The face of a small robot's head is a dark visor in a window. There is nothing behind it: no lamp, no camera.

- Window seen from the front, left half, as x and height in mm: (0, 413), (12, 414), (19, 417.5), (21.5, 425), (17, 433.5), (9, 435.5), (0, 436). The right half mirrors it, and a smooth curve joins the points.
- Window's edge: a cone that widens outward from a point on the head's axis at height 416.
- Shell: 1.8 mm thick. Its outside is |x/a|^n + |y/b|^n = 1, with y forward; at heights 402, 418, 432 and 443, a = 32, 32, 28, 20; b = 37, 36, 31, 23; n = 2.8, 2.6, 2.4, 2.2.
- It must withstand a pressing finger, in rooms up to 35 °C.
- One a year.

A finger will push inward, so the visor uses the window's own taper: it goes in from the front and wedges before it can fall through. Glue then only has to keep it from coming out.

Its edge is about 0.12 mm inside the window's all round, a narrow gap that glue fills. The outside follows the head's curve but stands 0.2 mm proud, so that a small error in seating doesn't leave it sunk. Because of the gap, it would go in about 0.25 mm before it wedges, and end just below the head's surface; so it isn't pressed home, but held 0.2 mm proud while the glue sets. The back is level with the inside of the 1.8 mm shell, which makes the visor 2 mm thick.

Smoked PETG gives the dark look without paint and is less brittle than PLA. It is printed with the outer face up, and the supports mark only the back.

The model, in CadQuery:

```python
"""Visor, in its place on the head: z is the height, and the face looks along -y, where the brief has y forward."""

import math
import cadquery as cq

Z = cq.Vector(0, 0, 1)
WALL = 1.8
HEAD = ((383, 25, 27, 25, 2.6), (389, 30, 33, 30, 2.8), (402, 32, 37, 34, 2.8), (418, 32, 36, 35, 2.6), (432, 28, 31, 32, 2.4), (443, 20, 23, 24, 2.2), (448, 12, 14, 15, 2), (450, 5, 6, 6, 2))
VISOR = ((0, 413), (12, 414), (19, 417.5), (21.5, 425), (17, 433.5), (9, 435.5), (0, 436))  # x, z of its left half
VISOR_APEX = (0, 0, 416)  # its edge is a cone about this point, square to the skin


def bisect(values, x):
    """How many of the rising values are not above x."""
    return sum(v <= x for v in values)


def blend(rows, z):
    """The row at height z, on curves that pass through the given rows and never overshoot them."""
    rates = [[(v - u) / (b[0] - a[0]) for u, v in zip(a, b)] for a, b in zip(rows, rows[1:])]
    slopes = [rates[0], *([2 * p * q / (p + q) if p * q > 0 else 0 for p, q in zip(a, b)] for a, b in zip(rates, rates[1:])), rates[-1]]
    if not rows[0][0] < z < rows[-1][0]:
        k = 0 if z <= rows[0][0] else -1
        return [v + p * (z - rows[k][0]) for v, p in zip(rows[k], slopes[k])]
    k = bisect([r[0] for r in rows], z) - 1
    h = rows[k + 1][0] - rows[k][0]
    t = (z - rows[k][0]) / h
    return [(1 + 2 * t) * (1 - t) ** 2 * a + t * (1 - t) ** 2 * h * p + t * t * (3 - 2 * t) * b + t * t * (t - 1) * h * q for a, b, p, q in zip(rows[k], rows[k + 1], slopes[k], slopes[k + 1])]


def skin_point(rows, z, turn):
    """The point of a body at height z, turn radians round from the middle of its back."""
    _, half, front, back, n = blend(rows, z)
    u, v = -math.sin(turn), math.cos(turn)
    size = (abs(u) ** n + abs(v) ** n) ** (1 / n)
    return cq.Vector(half * u / size, (back if v > 0 else front) * v / size, z)


def skin(rows, grow=0.0, low=0.0, high=0.0):
    """The smooth solid through rows, grown square to its surface, its ends moved by low and high."""
    z0, z1, around, levels = rows[0][0] + low, rows[-1][0] + high, 56, 26
    fine = [z0 + (z1 - z0) * k / 200 for k in range(201)]
    sizes = [blend(rows, z)[:3] for z in fine]
    run = [0]
    for a, b in zip(sizes, sizes[1:]):
        run.append(run[-1] + math.dist(a, b))
    wires = []
    for z in [fine[bisect(run, run[-1] * k / levels)] if 0 < k < levels else (z1 if k else z0) for k in range(levels + 1)]:
        points = []
        for turn in (2 * math.pi * k / around for k in range(around)):
            along = skin_point(rows, z, turn + 0.01) - skin_point(rows, z, turn - 0.01)
            out = along.cross(Z).normalized()
            lean = (skin_point(rows, z + 0.5, turn) - skin_point(rows, z - 0.5, turn)).dot(out)
            points.append(skin_point(rows, z, turn) + out * (grow * math.hypot(1, lean)))
        wires.append(cq.Wire.assembleEdges([cq.Edge.makeSpline(points, periodic=True, parameters=list(range(around + 1)))]))
    return cq.Solid.makeLoft(wires)


def whole(half):
    """An outline that is symmetric about its first coordinate's zero, from one half."""
    return [*half, *[(-x, z) for x, z in half[::-1] if x]]


def visor_cone(grow):
    """From inside the head out through the visor's outline."""
    apex, sections = cq.Vector(VISOR_APEX), []
    wide, middle, high = VISOR[3][0], (VISOR[0][1] + VISOR[-1][1]) / 2, (VISOR[-1][1] - VISOR[0][1]) / 2
    rays = []
    for x, z in whole(VISOR):
        x, z = x * (1 + grow / wide), middle + (z - middle) * (1 + grow / high)
        _, half, front, _, n = blend(HEAD, z)
        rays.append(cq.Vector(x, -front * (1 - abs(x / half) ** n) ** (1 / n), z) - apex)
    for y in (-10, -45):
        sections.append(cq.Wire.assembleEdges([cq.Edge.makeSpline([apex + ray * (y / ray.y) for ray in rays], periodic=True)]))
    return cq.Solid.makeLoft(sections, ruled=True)


visor = (
    cq.Workplane(obj=visor_cone(-0.12))
    .intersect(cq.Workplane(obj=skin(HEAD, 0.2, -1, -1)))
    .cut(cq.Workplane(obj=skin(HEAD, -WALL, WALL, -3)))
)

result = visor
```
